The flat 6.35 mm mild-steel cover of a sealed transformer tank bulges when a fault raises the oil's pressure to 30 kPa, and two stiffeners under it, 340 mm to either side of its middle, must hold it; that makes 600 a year. From the cover's centre line the tank's mouth reaches 310 mm to front and rear, the pressure acts out to 316 mm and the bolts hold at 348 mm, and each stiffener supports a strip 522 mm wide. Insulated leads cross 70 mm below the cover, and gas that collects under it must be able to pass to a gauge at one end.

Across its width the bare cover would see 0.03 × 316 × 190 = 1,800 N·mm per millimetre, or 268 MPa, which is above the yield of mild steel. An upright rib stiffens it with little metal.

The rib is laser-cut from 12.7 mm mild-steel plate, 38 mm high, and welded on edge. Its strip bends it with 522 × 1.8 = 940 N·m. Together with about 190 mm of cover it has a section modulus of 6,650 mm³, so the stress at mid-length is some 141 MPa. It stays 32 mm clear of the leads.

At 600 mm long it leaves 10 mm at each end, so the cover can be lowered into the tank's mouth. The bending falls off toward the bolts, and over the last 45 mm the rib tapers to 12 mm.

Two half-round scallops of 10 mm radius in the welded edge let gas through; without them it could pass only round the ends.

The model, in CadQuery:

```python
"""Cover rib. Across the underside, against the oil's pressure; gas passes its scallops on the way to the gauge."""

import cadquery as cq

RIB_L = 600
RIB_H = 38
RIB_T = 12.7
RIB_SNIPE = (45, 12, 30)  # length, toe, radius
RIB_VENTS = (2, 300, 20)  # number, pitch, diameter


end, (snipe, toe, bend), (count, pitch, vent) = RIB_L / 2, RIB_SNIPE, RIB_VENTS
vents = cq.Workplane("YZ").rarray(pitch, 1, count, 1).circle(vent / 2).extrude(RIB_T / 2, both=True)

result = (
    cq.Workplane("YZ")
    .polyline([(-end, 0), (-end, -toe), (snipe - end, -RIB_H), (end - snipe, -RIB_H), (end, -toe), (end, 0)])
    .close()
    .extrude(RIB_T / 2, both=True)
    .edges("|X")
    .edges("<Z")
    .fillet(bend)
    .cut(vents)
)
```
